A cosmetic shield covers the back of a prosthetic left hand and wraps round toward the thumb. The wrist face is cut 9° off square, so that the hand turns toward the little finger. Measured along the palm from the middle of that face, the palm beneath is a smooth oval body 56 mm wide and 42 mm thick at the wrist, growing to 85 mm wide and 24 mm thick at 80 mm. It has two 4.4 mm holes, about 2.5 mm deep, 60 mm from the wrist: one 22 mm toward the thumb from the middle, the other 19 mm toward the little finger. Both lean 12° toward the thumb. The finger knuckles move beyond 74 mm, the little finger's beyond 72 mm, and the ball of the thumb bulges from the palm side. It bears only knocks and is seen at close range; 30 are made a year.

The shield has to follow a double curve, and a few dozen a year will not pay for a forming tool, so it is printed in PLA and painted. It stands upright on its straight wrist edge.

The shell is 2 mm thick and lies 0.2 mm off the palm for the glue. Because it wraps the thumb's side, it cannot go on straight from above. Its two 4 mm pegs therefore lean 12°, the way it is put on, and they set its place while the glue cures.

The front edge is toothed and reaches 72 mm at most, and 69.5 mm at the little finger, short of the knuckles. Round the ball of the thumb the inside is cut back by 0.4 mm.

The ornament is part of the same print: a panel raised 3 mm, slots right through, a raised band at the wrist, a small horn and five studs. That leaves no small trim to glue on.

The part in FreeCAD (millimetres):

```python
"""Hand plate."""

import math
import FreeCAD as App
import Part
from FreeCAD import Vector

DOWEL_D = 4  # printed pegs that locate glued pieces
FAR = 120  # reach of cutting tools
GREY_IN = 0.2
X_AXIS, Z_AXIS = Vector(1, 0, 0), Vector(0, 0, 1)
XY = App.Placement()
XZ = App.Placement(Vector(0, 0, 0), App.Rotation(X_AXIS, 90))
HAND = App.Placement(Vector(0, 0, 0), App.Rotation(X_AXIS, 12) * App.Rotation(Z_AXIS, 9))  # set on the wrist, turned over and toward the little finger
PALM = [(-96, -39, 41, -4, 9), (-80, -42, 43, -10, 14), (-64, -41, 42, -15, 17), (-48, -37, 39, -18, 19),
        (-32, -34, 35.5, -20, 20.5), (-16, -31, 32, -21, 21), (0, -28, 28, -21, 21), (16, -26, 25, -20, 20)]
PALM_FULL = 2.8
MOUND = [(-58, 34, 45, -26, -15), (-54, 30, 50.5, -30, -9), (-48, 27, 54, -32, -4), (-41, 24, 53.5, -31, -1), (-31, 18, 47, -27, 0),
         (-20, 12, 39.5, -22, -1.5), (-8, 8, 29, -16, -2)]
HAND_PLATE = [(20, 60), (-68, 60), (-70, 39), (-64, 33), (-66, 27), (-70, 21), (-66.5, 13), (-68, 7), (-72, 1), (-67, -5),
              (-69, -12), (-72, -18), (-66, -25), (-66, -31), (-69.5, -37), (-69.5, -60), (20, -60)]
HAND_PLATE_HEM = [(20, -6), (-9, -6), (-15, 0), (-49, 8), (-54, 2), (-75, 2), (-75, 40), (20, 40)]
HAND_PLATE_EDGE = [(30, 7), (-66, 7), (-75, 13), (-75, -30), (30, -30)]  # what is cut away on the little finger's side
HAND_PLATE_WAY = App.Rotation(X_AXIS, -12).multVec(Z_AXIS)  # it goes on leaning toward the thumb
LOBE_AT, LOBE = (-61.5, 41, 2.5), (8, 9.5)  # the swelling over the thumb's root
HAND_PLATE_T, PANEL_H = 2, 3
PANEL_Y = 2.5  # the panel is symmetric about this line
PANEL = [(-16.5, 0), (-16.5, 9), (-12, 20), (-47, 24), (-57, 14), (-53, 10), (-53, 8), (-56, 5), (-56, 3), (-52, 1.5), (-52, 0)]
MIDDLE_SLOT, OUTER_SLOT = [(-47, 4.4), (-20.5, 4.4)], [(-47.5, 8.2), (-47.5, 17.3), (-16, 17.3), (-20.5, 8.2)]
WING = App.Placement(Vector(0, 0, 0), App.Rotation(X_AXIS, -55))
WING_SLOT = [(-6, 20), (-5.5, 18), (-13, 7), (-49, 8), (-48, 10.5), (-15, 14)]
WING_STRUT, STRUT_H = [(-50, 10.8), (-15, 14.4), (-7.5, 19.5), (-9, 21.5), (-16, 16.8), (-50, 13.2)], 1.2  # a raised bar outside that slot
HORN, HORN_Z, HORN_T = [(-12.5, 39.5), (-9, 39), (-3.5, 35), (-1, 28), (-8, 28), (-9, 35)], -5.8, 2.3  # it points along the thumb's mound
EDGE_SLOT = [(-44, 12), (-42, 14.5), (-30, 15.5), (-25, 12.5)]  # on the little finger's side
WRIST_RIM = (-2.5, 0.8)  # a raised band along the wrist edge: where it begins, and its height
HAND_STUDS = [((-2, 26.5, 15.5), 50), ((-59, 41, 11.5), 25), ((-63, 48.5, 6), 70), ((-10, -23, 19), -25), ((-55, -33, 15), -40)]
HAND_STUD_D, HAND_STUD_H, HAND_STUD_BORE = 5.5, 2.2, 2.2
PLATE_PEGS = [(-60, 22, 16.5), (-60, -19, 16.5)]
FINGER_FULL = 2.3


def spline(points, first, last):
    """A smooth cubic through points, one unit of parameter apart, with the given end derivatives."""
    n = len(points) - 1
    slopes = [first] + [Vector(0, 0, 0) for _ in range(n - 1)] + [last]
    for _ in range(40):
        for i in range(1, n):
            slopes[i] = ((points[i + 1] - points[i - 1]) * 3 - slopes[i - 1] - slopes[i + 1]) * 0.25
    poles = [points[0], points[0] + first * (1 / 3)]
    for i in range(1, n):
        poles.append(points[i] * 2 - points[i + 1] + (slopes[i] * 2 + slopes[i + 1]) * (1 / 3))
    poles += [points[n] - last * (1 / 3), points[n]]
    curve = Part.BSplineCurve()
    curve.buildFromPolesMultsKnots(poles, [4] + [1] * (n - 1) + [4], [float(i) for i in range(n + 1)], False, 3)
    return curve.toShape()


def half_oval(x, mid, high, z0, z1, full):
    """Half a section across X, from z1 over mid + high to z0."""
    steps, points = 12, []
    for k in range(steps + 1):
        c, s = math.cos(k * math.pi / steps), math.sin(k * math.pi / steps)
        r = (abs(c) ** full + abs(s) ** full) ** (-1 / full)
        points.append(Vector(x, mid + high * r * s, (z0 + z1) / 2 + (z1 - z0) / 2 * r * c))
    ways = [Vector(0, way * high * math.pi / steps, 0) for way in (1, -1)]
    return spline(points, *ways)


def oval(x, y0, y1, z0, z1, full):
    mid = (y0 + y1) / 2
    return Part.Wire([half_oval(x, mid, y - mid, z0, z1, full) for y in (y1, y0)])


def loft(sections, grow, full):
    wires = [oval(x, y0 - grow, y1 + grow, z0 - grow, z1 + grow, full) for x, y0, y1, z0, z1 in sections]
    return Part.makeLoft(wires, True, False, False, 8)


def palm_body(grow):
    return loft(PALM, grow, PALM_FULL)


def mound_body(grow):
    """The ball of the thumb."""
    return loft(MOUND, grow, FINGER_FULL)


def outline(points, plane=XY, corner=0):
    """A face with straight edges, and rounded corners if asked."""
    points = [Vector(x, y, 0) for x, y in points]
    if corner:
        arcs = []
        for i, p in enumerate(points):
            a = (points[i - 1] - p).normalize()
            b = (points[(i + 1) % len(points)] - p).normalize()
            half = a.getAngle(b) / 2
            reach = corner / math.tan(half)
            middle = p + (a + b).normalize() * (corner / math.sin(half) - corner)
            arcs.append((p + a * reach, middle, p + b * reach))
        edges, last = [], arcs[-1][2]
        for start, middle, end in arcs:
            edges.append(Part.LineSegment(last, start).toShape())
            edges.append(Part.Arc(start, middle, end).toShape())
            last = end
        wire = Part.Wire(edges)
    else:
        wire = Part.makePolygon(points + [points[0]])
    return Part.Face(wire).transformed(plane.toMatrix())


def symmetric(half, mid=0):
    """A whole outline from its half above the line y = mid."""
    return [(x, mid + y) for x, y in half] + [(x, mid - y) for x, y in reversed(half) if y]


def prism(points, plane, corner=0, both=False):
    way = plane.Rotation.multVec(Vector(0, 0, FAR))
    face = outline(points, plane, corner)
    if both:
        return face.translated(way * -1).extrude(way * 2)
    return face.extrude(way)


def between(x0, x1):
    """All that lies between two cuts across the arm."""
    return Part.makeBox(x1 - x0, 2 * FAR, 2 * FAR, Vector(x0, -FAR, -FAR))


def rod(a, b, d):
    """A round bar from a to b."""
    way = b - a
    return Part.makeCylinder(d / 2, way.Length, a, way)


def plate_pegs():
    return [rod(Vector(*top) - HAND_PLATE_WAY * 2, Vector(*top) + HAND_PLATE_WAY * 1.2, DOWEL_D) for top in PLATE_PEGS]


def lobe_body():
    """Half an ellipse, turned about its straight side."""
    centre = Vector(*LOBE_AT)
    ellipse = Part.Ellipse(centre + Vector(0, -LOBE[1], 0), centre + Vector(LOBE[0], 0, 0), centre)
    arc = Part.ArcOfEllipse(ellipse, -math.pi / 2, math.pi / 2).toShape()
    side = Part.LineSegment(centre + Vector(LOBE[0], 0, 0), centre - Vector(LOBE[0], 0, 0)).toShape()
    return Part.Face(Part.Wire([arc, side])).revolve(centre, X_AXIS, 360)


skin = GREY_IN + HAND_PLATE_T
shield = palm_body(skin)
shield = shield.fuse(palm_body(skin + WRIST_RIM[1]).common(between(WRIST_RIM[0], 1).transformed(HAND.inverse().toMatrix())))
shield = shield.fuse(prism(WING_STRUT, WING).common(palm_body(skin + STRUT_H)))
shield = shield.fuse(lobe_body())
shield = shield.common(prism(HAND_PLATE, XY, corner=1.5, both=True))
shield = shield.common(prism(HAND_PLATE_HEM, XZ, both=True))
shield = shield.cut(prism(HAND_PLATE_EDGE, XZ))
horn_plane = App.Placement(Vector(0, 0, HORN_Z), App.Rotation())
shield = shield.fuse(outline(HORN, horn_plane, corner=0.5).extrude(Vector(0, 0, HORN_T)))
panel_plane = App.Placement(Vector(0, 0, 5), App.Rotation())
shield = shield.fuse(prism(symmetric(PANEL, PANEL_Y), panel_plane).common(palm_body(skin + PANEL_H)))
for foot, lean in HAND_STUDS:
    foot, up = Vector(*foot), App.Rotation(X_AXIS, -lean).multVec(Z_AXIS)
    shield = shield.fuse(rod(foot - up * 2, foot + up * HAND_STUD_H, HAND_STUD_D))
    shield = shield.cut(rod(foot + up * 0.6, foot + up * 5, HAND_STUD_BORE))
shield = shield.cut(palm_body(GREY_IN))
shield = shield.cut(mound_body(2 * GREY_IN))
for slot in (symmetric(MIDDLE_SLOT, PANEL_Y), *([(x, PANEL_Y + side * y) for x, y in OUTER_SLOT] for side in (1, -1))):
    shield = shield.cut(prism(slot, XY, corner=1.5))
shield = shield.cut(prism(WING_SLOT, WING))
shield = shield.cut(prism(EDGE_SLOT, App.Placement(Vector(0, -20, 0), XZ.Rotation), corner=0.8))
for peg in plate_pegs():
    shield = shield.fuse(peg)
shield = shield.removeSplitter()
plate = shield.transformed(HAND.toMatrix()).common(between(-FAR, 0))

result = plate
Part.show(result)
```
